Design the upright shaft that joins a stepper motor to a belt pulley, 100 a year. Heights are from the middle of the pulley, which is 20 wide with an 8 mm bore and an M4 set screw at mid-height. A 688 bearing (8 x 16 x 5) lies from 14 to 19 mm above, and a 686 (6 x 13 x 5) from 14 to 19 mm below; their outer rings are free in their seats. The upper bearing goes in together with the shaft, from above, while pulley and lower bearing are already in place. A coupling half with an 8 mm bore and a set screw sits from 46 to 57 mm above. The belt pulls sideways with about 290 N, and the motor's peak torque is 1.9 N m.

The inner rings turn under a steady belt pull, so they must be tight on the shaft, while the pulley has to slide on during assembly. That calls for ground diameters: 8.005 under the upper bearing, 6.005 under the lower, and 7.99 elsewhere. I turn it from C45 and grind it, 76 mm long.

A collar, 10.5 x 4, fills the space between pulley and upper bearing. It sets the height of both, and stays within the bearing's inner ring. Below it the shaft only gets thinner, so it passes down through pulley and lower bearing.

Two flats, 0.5 deep, take the set screws, so that burrs don't lock the pulley or coupling on.

The pulley is midway between the bearings: 145 N x 16.5 mm = 2,390 N mm, about 50 MPa in bending. The torque adds 19 MPa in shear. C45 carries both with ease.

The model, in CadQuery:

```python
"""Drive shaft, upright; z = 0 is its lower end, 19 below the middle of the pulley."""

import cadquery as cq

LEAD_IN = 0.5
PULLEY_W = 20
SHAFT_D = 8
SMALL_BEARING = (16, 5)
LOWER_BEARING = (13, 5)
PRESS_SHAFT = 8.005
PRESS_JOURNAL = 6.005
SLIP_SHAFT = 7.99
DRIVE_SEAT = 19
SHAFT_L, SHAFT_FLAT, SHAFT_FLATS = 76, 0.5, [(14, 24), (65, 76)]
SHAFT_COLLAR = (10.5, DRIVE_SEAT + PULLEY_W / 2, 2 * DRIVE_SEAT - SMALL_BEARING[1])  # diameter, from the pulley, to the upper bearing


def boss(d, length, z=0):
    return cq.Workplane("XY", origin=(0, 0, z)).circle(d / 2).extrude(length)


r, (collar, low, high) = SHAFT_D / 2, SHAFT_COLLAR
shaft = (
    boss(SLIP_SHAFT, SHAFT_L - LOWER_BEARING[1], LOWER_BEARING[1])
    .union(boss(PRESS_JOURNAL, LOWER_BEARING[1]))
    .faces("<Z or >Z")
    .edges()
    .chamfer(LEAD_IN)
    .union(boss(collar, high - low, low))
    .union(boss(PRESS_SHAFT, SMALL_BEARING[1], high))
)
for start, end in SHAFT_FLATS:
    shaft = shaft.cut(
        cq.Workplane("XY", origin=(0, -r, start))
        .box(SHAFT_D, SHAFT_FLAT, end - start, centered=(True, False, False))
    )

result = shaft
```
